Sixty a year of this part are needed, to join a fingertip to a slider in a hand-worn haptic device. It lies on the nail's side. Take the hinge pin's axis as x = y = 0, x toward the finger, z along the pin; mm.
- The pin is 1.5 across and fixed in two ears, whose inner faces are 5.5 apart.
- The part must turn freely by 45° each way and then stop. The slider's bracket offers two upright edges for that, at x -3.1, y ±5.
- A hook-and-loop strap, 10 wide and 1 thick, goes round the finger's pulp and has to be held by this part.
- The finger's centre is 12 from the pin.
- A closing finger pulls the strap with up to 106 N, away from the pin.
- It touches skin and nail for hours, indoors.

The pull comes through the strap, so the strap must pass behind solid material. I run it through a slot between the hinge knuckle and a dished front plate. The plate, 2.3 mm thick on average, hangs between two webs. The dish leaves its upper and lower edges farthest forward, where the section modulus is 6.6 mm³, so it bends at 53 x 3.6 / 6.6 = 29 MPa; PA12 bears about 45. For that the dish is cut into a front at x = 7.9; with the front at 7.4 the plate would have only 3.9 mm³ and bend at 49 MPa, which is too weak. It still needs a proof load. On the pin the knuckle bears 106 / (1.5 x 5.1) = 14 MPa.

The knuckle is 5.1 mm tall, for 0.2 mm of play at each ear, and its hole is 1.8 mm, so it turns freely. From a radius of 2.9 mm its flanks spread to the pad's full 14 mm width, at the angle that lays them against the bracket's edges at 45°. No separate stop is needed.

The front is dished to a 12 mm radius for the finger. The dish alone would leave its upper and lower edges at 68° and those at the two ends square, too sharp for hours against nail and skin. So the upper and lower edges are rounded to 0.8 mm, and the ends to 0.5 mm. It is sintered with the pin hole upright.

The part in OpenSCAD (millimetres):

```openscad
// Finger pad.

$fn = 96;
eps = 0.001;

PAD_RANGE = 45;
EDGE = 0.3;
CHEEK_T = 2.2;
BRACKET_FRONT = 29.3;
FOOT_Z = -19;
HINGE_X = 32.4;
FORK_TOP = -10.8;
FORK_BOTTOM = -16.3;
HINGE_D = 1.5;
HINGE_L = 12;  // its end stands out for pliers
HINGE_PLAY = 0.3;
LEVER_W = 5.2;
SIDE_PLAY = 0.2;
SLOT_HALF = LEVER_W / 2 + SIDE_PLAY;
BRACKET_HALF = SLOT_HALF + CHEEK_T;
KNUCKLE_R = 2.9;
PAD_W = 14;
PAD_FRONT = 7.9;
PAD_TOP = -10.2;
PAD_BOTTOM = -19;
PAD_DISH_R = 12;
// against nail and skin: upper and lower edges, and the ends, whose radius must be the smaller
PAD_ROUND = 0.8;
PAD_END_ROUND = 0.5;
PAD_CHAMFER = 0.8;
STRAP_T = 1;
STRAP_PLAY = 0.15;
FINGER_STRAP_W = 10;
LOOP_BACK = 4.2;
LOOP_R = 7.8;
LOOP_LOW = -17.1;
LOOP_RISE = 5.1;
LAYER = 1.05;

// The flanks meet the edges of the bracket's cheeks at the ends of the swing.
corner = norm([BRACKET_FRONT - HINGE_X, BRACKET_HALF]);
flank = atan2(BRACKET_HALF, BRACKET_FRONT - HINGE_X) + acos(KNUCKLE_R / corner) - PAD_RANGE;
wide = (KNUCKLE_R - PAD_W / 2 * sin(flank)) / cos(flank);
back = LOOP_BACK - STRAP_T / 2 - STRAP_PLAY;
low = FORK_BOTTOM + SIDE_PLAY;
height = FORK_TOP - SIDE_PLAY - low;

// The dish and the rounded edges beside it, which touch it at this angle.
middle = (PAD_TOP + PAD_BOTTOM) / 2;
dish_x = PAD_FRONT - 0.9 + PAD_DISH_R;
tilt = asin((PAD_TOP - middle - PAD_ROUND) / (PAD_DISH_R + PAD_ROUND));
round_x = dish_x - (PAD_DISH_R + PAD_ROUND) * cos(tilt);

function arc(x, z, r, from, to, steps) =
    [for (i = [0 : steps]) let (a = from + (to - from) * i / steps) [x + r * cos(a), z + r * sin(a)]];

// The plate's outline in x and z, drawn in at the top, front and bottom.
function plate_outline(inset) =
    let (
        r = PAD_ROUND - inset,
        dish = arc(dish_x, middle, PAD_DISH_R + inset, 180 - tilt, 180 + tilt, 32)
    )
    concat(
        [[back, PAD_TOP - inset]],
        arc(round_x, PAD_TOP - PAD_ROUND, r, 90, -tilt, 16),
        [for (i = [1 : len(dish) - 2]) dish[i]],
        arc(round_x, PAD_BOTTOM + PAD_ROUND, r, tilt, -90, 16),
        // the ends' rounding stops here
        [[back + PAD_CHAMFER - inset, PAD_BOTTOM + inset], [back, PAD_BOTTOM + PAD_CHAMFER]]
    );

module plate() {
    steps = 12;
    flat = PAD_W / 2 - PAD_END_ROUND;
    // y and inset of each section, from end to end
    sections = [
        for (side = [-1, 1], i = [0 : steps])
            let (a = 90 * (side < 0 ? i - steps : i) / steps)
            [side * flat + PAD_END_ROUND * sin(a), PAD_END_ROUND * (1 - cos(a))]
    ];
    n = len(plate_outline(0));
    last = len(sections) - 1;
    polyhedron(
        points = [for (s = sections, p = plate_outline(s[1])) [p[0], s[0], p[1]]],
        faces = concat(
            [[for (i = [0 : n - 1]) i]],
            [[for (i = [n - 1 : -1 : 0]) last * n + i]],
            [for (k = [0 : last - 1], i = [0 : n - 1])
                [k * n + i, (k + 1) * n + i, (k + 1) * n + (i + 1) % n]],
            [for (k = [0 : last - 1], i = [0 : n - 1])
                [k * n + i, (k + 1) * n + (i + 1) % n, k * n + (i + 1) % n]]
        )
    );
}

module knuckle_outline() {
    hull() {
        circle(KNUCKLE_R);
        translate([wide, -PAD_W / 2])
            square([back - wide, PAD_W]);
    }
}

module knuckle() {
    hull() {
        translate([0, 0, low])
            linear_extrude(height)
                offset(delta = -EDGE)
                    knuckle_outline();
        translate([0, 0, low + EDGE])
            linear_extrude(height - 2 * EDGE)
                knuckle_outline();
    }
    // root in the plate
    translate([back - EDGE, -PAD_W / 2, low + EDGE])
        cube([2 * EDGE, PAD_W, height - 2 * EDGE]);
}

// The strap's loop around its two centres, grown from its middle line.
module loop(grow) {
    hull() {
        translate([LOOP_BACK + LOOP_R, LOOP_LOW + LOOP_RISE])
            circle(LOOP_R + grow, $fn = 192);
        translate([LOOP_BACK + LOOP_R - LAYER / 2, LOOP_LOW])
            circle(LOOP_R - LAYER / 2 + grow, $fn = 192);
    }
}

module strap_slot() {
    rotate([90, 0, 0])
        linear_extrude(FINGER_STRAP_W + 2 * SIDE_PLAY, center = true) {
            translate([back - eps, PAD_BOTTOM - 1])
                square([STRAP_T + eps, PAD_TOP - PAD_BOTTOM + 2]);
            difference() {
                loop(STRAP_T / 2 + STRAP_PLAY);
                loop(-STRAP_T / 2 - STRAP_PLAY);
            }
        }
}

difference() {
    union() {
        knuckle();
        plate();
    }
    // the strap's slot
    strap_slot();
    translate([0, 0, FOOT_Z])
        cylinder(d = HINGE_D + HINGE_PLAY, h = HINGE_L);
}
```
